This piece reaches from one ankle of a child's foot tray round the back of the heel, and also ends the ankle's travel. Datum: ankle axis, x forward, z up, y from the foot's middle.

- Its front end lies in a 4 mm gap between tray wall (y = −51.5) and cover. A loose plate fills what you leave. Two M5 screws cross at z = −26 and −46. The cover reaches 20 mm round the axis and down to z = −56.
- A 3 mm bar swings centrally in the gap, on a hub 16.6 mm across. At 20° either way, its round seats (radius 2.5) must land at x = ±16, z = 0, with 1.4 kN. Its inner shoulders dip to z = −3, 13 mm out.
- Two spare 5 mm pins park at x = ±12.3, z = −10.3. To limit or lock the ankle they are moved to x = ±10.8, z = −1.9 or x = ±15.1, z = 5.4, and must find room there.
- Behind, a matching band from the other wall laps inside yours. A clamp 20 mm long and 31 mm high inside holds both; width varies by 8 mm either way.

400 a year.

One strip of sheet can do both jobs. I use 2 mm 5052-H32, half of the gap; the loose plate, with the same outline at the stop, fills the other half. The bar then lands on 1.5 mm of each, so this piece takes 0.7 kN. A seat touches over about 3.7 mm, which makes 128 MPa against a yield of 193.

The front end has two horns with round tips, 5 mm across, at x = ±16. Between them it is cut down to z = −4.7, clear of the bar's shoulders and of a pin in the inner place, which reaches z = −4.4, and deeper round the bar's hub. A stem 14 mm wide goes down past both screw holes, and two 5.1 mm holes hold the spare pins.

The band behind is 28 mm high, to slide in the clamp. It has a single bend, 17 mm in radius at mid-thickness, and runs 18 mm past the foot's middle. With its partner that is 36 mm of overlap, and still 28 mm at the widest setting. Laser and brake make it without special tools.

The part in CadQuery (millimetres):

```python
"""Outer heel band."""

import math
import cadquery as cq

ANKLE_RANGE = (-20, 20)
PLATE_T = 2
M5_HOLE = 5.5
SLIDE_ROOM = 0.5
SHANK_BAR_W = 52
ANKLE_GAP_W = SHANK_BAR_W - SLIDE_ROOM
COVER_SCREWS = (-26, -46)
ANKLE_HUB_R = 8.3
ANKLE_SEAT = 0.8
PIN_D = 5
OUTER_SHOULDER_R, OUTER_SHOULDER_ANGLE = 16, 70
INNER_SHOULDER_R, INNER_SHOULDER_LIMIT = 11, 10
ANKLE_PARK, PARK_HOLE = (16, 130), 5.1  # radius, and angle from the top, of the hole where a pin waits; there it dowels the fixed stop
HEEL_Z, HEEL_HEIGHT, HEEL_REAR, HEEL_R, HEEL_LAP = -17, 28, -54, 17, 18
HEEL_TAB, HEEL_STEM = (19, -53), (7, -15)  # what lies under the cover: half width and bottom; half width of its stem, and where that begins


def polar(radius, angle, x=0, y=0):
    return x + radius * math.cos(math.radians(angle)), y + radius * math.sin(math.radians(angle))


ANKLE_PARKED = [polar(ANKLE_PARK[0], 90 + side * ANKLE_PARK[1]) for side in (-1, 1)]
SEAT_BACK = PIN_D / 2 - ANKLE_SEAT  # from the middle of a seated pin to the shoulder's face

w = ANKLE_GAP_W + PLATE_T / 2  # from the middle of the ankle to the middle of the sheet
upper, lower = HEEL_Z + HEEL_HEIGHT / 2, HEEL_Z - HEEL_HEIGHT / 2
bend_x, bend_y = HEEL_REAR + HEEL_R, HEEL_R - w

# The fixed stop: two horns, whose round tips meet the bar's outer seats at the ends of the range, on a stem for the cover's screws
(half, low), (stem, neck) = HEEL_TAB, HEEL_STEM
tip = polar(OUTER_SHOULDER_R, 90 - OUTER_SHOULDER_ANGLE - ANKLE_RANGE[1])
top, inner = tip[1] + SEAT_BACK - 0.2, tip[0] - PIN_D / 2
floor = polar(INNER_SHOULDER_R, -INNER_SHOULDER_LIMIT)[1] - PIN_D / 2 - 0.3
tip_half = math.sqrt((PIN_D / 2) ** 2 - (top - tip[1]) ** 2)  # half width of a round tip where it leaves its horn
tip_top = tip[1] + PIN_D / 2

inside = cq.Workplane("XZ", origin=(0, PLATE_T / 2 - w, 0))
stop = (
    inside.moveTo(-half, top)
    .lineTo(-tip[0] - tip_half, top)
    .threePointArc((-tip[0], tip_top), (-tip[0] + tip_half, top))
    .lineTo(-inner, top)
    .lineTo(-inner, floor)
    .lineTo(inner, floor)
    .lineTo(inner, top)
    .lineTo(tip[0] - tip_half, top)
    .threePointArc((tip[0], tip_top), (tip[0] + tip_half, top))
    .lineTo(half, top)
    .lineTo(half, neck)
    .lineTo(stem, neck - 8)
    .lineTo(stem, low)
    .lineTo(-stem, low)
    .lineTo(-stem, lower)
    .lineTo(bend_x, lower)
    .lineTo(bend_x, upper)
    .lineTo(-half, upper)
    .close()
    .extrude(PLATE_T)
)

corners = [
    (-inner, floor, 1),
    (inner, floor, 1),
    (half, neck, 4),
    (stem, neck - 8, 6),
    (stem, low, stem - 0.5),
    (-stem, low, stem - 0.5),
    (-stem, lower, 4),
    (-half, upper, 2),
]
for x, z, radius in corners:
    stop = stop.edges("|Y").edges(cq.selectors.NearestToPointSelector((x, -w, z))).fillet(radius)

for places, d in (
    ([(0, 0)], 2 * ANKLE_HUB_R + 1.2),
    ([(0, z) for z in COVER_SCREWS], M5_HOLE),
    (ANKLE_PARKED, PARK_HOLE),
):
    stop = stop.cut(inside.pushPoints(places).circle(d / 2).extrude(PLATE_T))

# The band runs round the heel and ends behind it
outer_r, inner_r = HEEL_R + PLATE_T / 2, HEEL_R - PLATE_T / 2
band = (
    cq.Workplane("XY", origin=(0, 0, lower))
    .moveTo(bend_x, bend_y - outer_r)
    .threePointArc(polar(outer_r, 225, bend_x, bend_y), (bend_x - outer_r, bend_y))
    .lineTo(bend_x - outer_r, HEEL_LAP)
    .lineTo(bend_x - inner_r, HEEL_LAP)
    .lineTo(bend_x - inner_r, bend_y)
    .threePointArc(polar(inner_r, 225, bend_x, bend_y), (bend_x, bend_y - inner_r))
    .close()
    .extrude(HEEL_HEIGHT)
    .edges("|X")
    .fillet(4)
)

result = stop.union(band)
```
